A welding torch is screwed to this part, which spins at the end of a robot's wrist with the torch cable running through it. Heights count from the torch face.
- Torch side: six M4 screws on a 63 mm circle; a 4 mm dowel on that circle at 30°; a centring spigot 49.9 mm across and 2.5 mm high.
- Roller bearing: 70 mm bore, 13 mm wide, from 23 to 36 mm.
- Outer lip seal on 75 mm, from 15.5 to 20.5 mm.
- A clamp ring on the bearing, then gears of 50 mm bore, up to 47 mm. Six M3 screws on a 59 mm circle hold both.
- Inner lip seal on 50 mm, from 51 to 56 mm; room ends at 61 mm.
- Cable union: 27.5 mm must pass, with room for the cable to sway.
- 100 N at the face, 20 N m peak, 743°/s.
- 2,000 a year.

Two lips and a bearing run or sit on this piece, so it is 42CrMo4, turned from tube, with the seal tracks induction-hardened to at least 45 HRC, then tracks and bearing seat ground.

The neighbours set three steps: 75 mm for the outer lip, 70 mm for the bearing and 50 mm for gears and inner lip. A 3 mm wall under the last step leaves a bore of 44 mm, 8 mm clear of the union all round. The sleeve ends 60 mm up, past the inner lip. A 0.5 mm chamfer would leave its end 49 mm across, which can fold or cut that lip as the sleeve enters it: a 50 mm seal needs about 46.5 mm there. So the outside of that end has a lead-in 4 mm long and 1.75 mm deep, with its edges rounded.

The bearing step stops 0.2 mm below the bearing's top. The clamp ring therefore presses on the bearing first, and a shim fills the gap so that the screws don't dish the gear.

At the torch face, a 50 mm recess 3 mm deep takes the spigot. The M4 threads have at least 4 mm of metal on either side, between recess and rim. A milled notch in the rim marks zero.

CAD program (build123d, mm):

```python
"""Flange. The origin is the wrist's centre, on the flange's axis; the torch face lies at z = -105, so a height in the brief is z + 105."""

import math
from collections import namedtuple
from build123d import *

FLANGE_OUT = 105
LEAD_IN = 0.5
PLAY = 0.04  # taken off a spigot that is located in a bore
NOTCH = 4  # an axis is at its zero when a gauge blade of this thickness enters the notches of both links
PITCH = {3: 0.5, 4: 0.7, 5: 0.8, 6: 1, 8: 1.25, 10: 1.5, 12: 1.75, 16: 2}  # ISO 261 coarse
WAYS = {"+X": (1, 0, 0), "-X": (-1, 0, 0), "+Y": (0, 1, 0), "-Y": (0, -1, 0), "+Z": (0, 0, 1), "-Z": (0, 0, -1)}
ADD = Mode.ADD
CUT = Mode.SUBTRACT


def facing(at, way):
    """The plane through a point that looks along a way."""
    return Plane(origin=at, x_dir=(0, 1, 0) if way[1] == "X" else (1, 0, 0), z_dir=WAYS[way])


def across(axis, at):
    """A sketch plane square to an axis: it shows y and z, x and z, or x and y."""
    return {"X": Plane.YZ.offset(at), "Y": Plane.XZ.offset(-at), "Z": Plane.XY.offset(at)}[axis]


def spots(axis, at, points):
    return [tuple(across(axis, at).from_local_coords(p)) for p in points]


def polar(r, angle, u=0, v=0):
    return u + r * math.cos(math.radians(angle)), v + r * math.sin(math.radians(angle))


def circle_of(d, count, start=0, u=0, v=0):
    return [polar(d / 2, start + 360 * k / count, u, v) for k in range(count)]


def box(u0, u1, v0, v1, r=0):
    """The corner circles of a rounded rectangle."""
    return [(u0 + r, v0 + r, r), (u1 - r, v0 + r, r), (u1 - r, v1 - r, r), (u0 + r, v1 - r, r)]


def bearings(circles):
    """For each circle of an outline, the angle at which the tangent to the next one leaves it."""
    return [math.degrees(math.atan2(b[1] - a[1], b[0] - a[0]) - math.acos((a[2] - b[2]) / math.dist(a[:2], b[:2]))) for a, b in zip(circles, circles[1:] + circles[:1])]


def outline(plane, circles, inset=0):
    """A sketch of arcs and tangents, counter-clockwise round circles (u, v, radius); a negative radius is a hollow."""
    circles = [(u, v, r - inset) for u, v, r in circles]
    angles = bearings(circles)
    with BuildSketch(plane, mode=Mode.PRIVATE) as sketch:
        with BuildLine():
            for k, (u, v, r) in enumerate(circles):
                nu, nv, nr = circles[(k + 1) % len(circles)]
                turn = (angles[k] - angles[k - 1]) % 360 - 360 * (r < 0)
                if abs(r) > 1e-6:
                    ThreePointArc(polar(r, angles[k - 1], u, v), polar(r, angles[k - 1] + turn / 2, u, v), polar(r, angles[k], u, v))
                Line(polar(r, angles[k], u, v), polar(nr, angles[k], nu, nv))
        make_face()
    return sketch.sketch


def prism(axis, start, end, circles, mode=ADD, inset=0, taper=0):
    way = Vector(WAYS["+" + axis]) * math.copysign(1, end - start)
    return extrude(outline(across(axis, start), circles, inset), abs(end - start), dir=way, taper=taper, mode=mode)


def spun(profile, plane=Plane.XY, mode=ADD):
    """Revolves (radius, height) points about a plane's normal."""
    with BuildSketch(Plane(plane.origin, plane.x_dir, -plane.y_dir), mode=Mode.PRIVATE) as sketch:
        with BuildLine():
            Polyline(*profile, close=True)
        make_face()
    return revolve(sketch.sketch.faces(), Axis(plane.origin, plane.z_dir), mode=mode)


Round = namedtuple("Round", "z0 outside bore edge", defaults=((), LEAD_IN))


def contour(z0, steps, edge, side):
    """(radius, z) along an outside (side 1) or a bore (side -1), with its sharp edges chamfered."""
    points, z = [], z0
    for k, (d, end) in enumerate(steps):
        rises = [side * (d - steps[j][0]) / 2 if 0 <= j < len(steps) else 9 for j in (k - 1, k + 1)]
        a, b = (edge if rise > 1.5 * edge and d else 0 for rise in rises)
        points += [(d / 2 - side * a, z), (d / 2, z + a), (d / 2, end - b), (d / 2 - side * b, end)]
        z = end
    return list(dict.fromkeys(points))


def turned(shape, plane=Plane.XY, mode=ADD):
    bore = shape.bore or [(0, shape.outside[-1][1])]
    spun(contour(shape.z0, shape.outside, shape.edge, 1) + contour(shape.z0, bore, shape.edge, -1)[::-1], plane, mode)


Cut = namedtuple("Cut", "kind name way at points size depth more")


def drilled(name, way, at, points, d, depth, flat=False, ream=False):
    return Cut("ream" if ream else "flat" if flat else "drill", name, way, at, points, d, depth, {})


def tapped(name, way, at, points, m, depth):
    return Cut("tap", name, way, at, points, m, depth, {})


def zero_notch(way, at, floor, mouth, depth=6):
    return Cut("notch", "zeroing notch", way, at, [floor, mouth], NOTCH, depth, {})


def drill_point(d):
    return d / 2 * math.tan(math.radians(20))


def pilot_hole(cut):
    """Diameter and depth of the hole that is drilled before a tap or reamer."""
    if cut.kind == "tap":
        return round(cut.size - PITCH[cut.size] + 0.01, 1), cut.more.get("reach", cut.depth + 2 * PITCH[cut.size])
    return round(cut.size - 0.2, 1), cut.depth + 1


def machine(cuts):
    """Takes machined features out of the piece that is being built."""
    for cut in cuts:
        axis, sign, deep = cut.way[1], int(cut.way[0] + "1"), cut.depth
        if cut.kind in ("face", "pocket"):
            (u, v), (w, h, *r) = cut.points[0], cut.size
            prism(axis, cut.at, cut.at + sign * (deep + 1 if cut.kind == "face" else -deep), box(u - w / 2, u + w / 2, v - h / 2, v + h / 2, *r), CUT)
            continue
        r = cut.size / 2
        if cut.kind == "notch":
            prism(axis, cut.at, cut.at - sign * deep, [(*p, r) for p in cut.points], CUT)
            continue
        profile = [(0, 0), (r, 0), (r, -deep), (0, -deep)]
        if cut.kind == "drill":
            profile[-1] = (0, -deep - drill_point(cut.size))
        elif cut.kind in ("tap", "ream"):
            d, down = pilot_hole(cut)
            profile[-1:] = [(d / 2, -deep), (d / 2, -down), (0, -down - drill_point(d))]
        elif cut.more.get("fit"):
            lead = cut.more["lead"]
            profile[1:2] = [(r, 0), (r, -lead)] * bool(lead) + [(r + LEAD_IN, -lead), (r, -lead - LEAD_IN)]
        tool = spun(profile, mode=Mode.PRIVATE)
        with Locations(*[cut.more.get("turn", Location()) * facing(p, cut.way).location for p in spots(axis, cut.at, cut.points)]):
            add(tool, mode=CUT)


WRIST_UNDER, WRIST_TOP = -82, -45
FLANGE_D, FLANGE_BORE = 75, 44
ROLLER_TOP = WRIST_UNDER + 13
RING_SCREWS = circle_of(59, 6)
TOOL_CIRCLE = 63
TOOL_SCREWS, TOOL_DOWEL = circle_of(TOOL_CIRCLE, 6), [polar(TOOL_CIRCLE / 2, 30)]
RING_SHIM = 0.2  # it fills the gap under the clamp ring inside the screws, so that they clamp the bearing and leave the ring gear flat
FLANGE = Round(-FLANGE_OUT, [(FLANGE_D, WRIST_UNDER), (70, ROLLER_TOP - RING_SHIM), (50 - PLAY, WRIST_TOP)], [(50, 3 - FLANGE_OUT), (FLANGE_BORE, WRIST_TOP)])
LEAD_LONG, LEAD_DEEP, LEAD_ROUND = 4, 1.75, 0.5  # the sleeve's end opens the inner lip gently, and has no sharp edge to cut it
FLANGE_CUTS = [
    tapped("tool screws", "-Z", -FLANGE_OUT, TOOL_SCREWS, 4, 10),
    drilled("dowel hole", "-Z", -FLANGE_OUT, TOOL_DOWEL, 4, 8, ream=True),
    zero_notch("-Z", -FLANGE_OUT, (0, FLANGE_D / 2), (0, FLANGE_D / 2 + 6)),
    tapped("gear screws", "+Z", ROLLER_TOP - RING_SHIM, RING_SCREWS, 3, 7),
]

with BuildPart() as flange:
    turned(FLANGE)
    sleeve = FLANGE.outside[-1][0] / 2
    spun([(sleeve - LEAD_DEEP, WRIST_TOP), (sleeve + LEAD_DEEP, WRIST_TOP - 2 * LEAD_LONG), (sleeve + LEAD_DEEP, WRIST_TOP)], mode=CUT)  # this cone leaves the sleeve's outside LEAD_LONG below its end
    fillet([e for e in flange.edges().filter_by(GeomType.CIRCLE) if e.radius > sleeve - LEAD_DEEP - 0.1 and (e @ 0).Z > WRIST_TOP - LEAD_LONG - 0.1], LEAD_ROUND)
    machine(FLANGE_CUTS)

result = flange.part
```
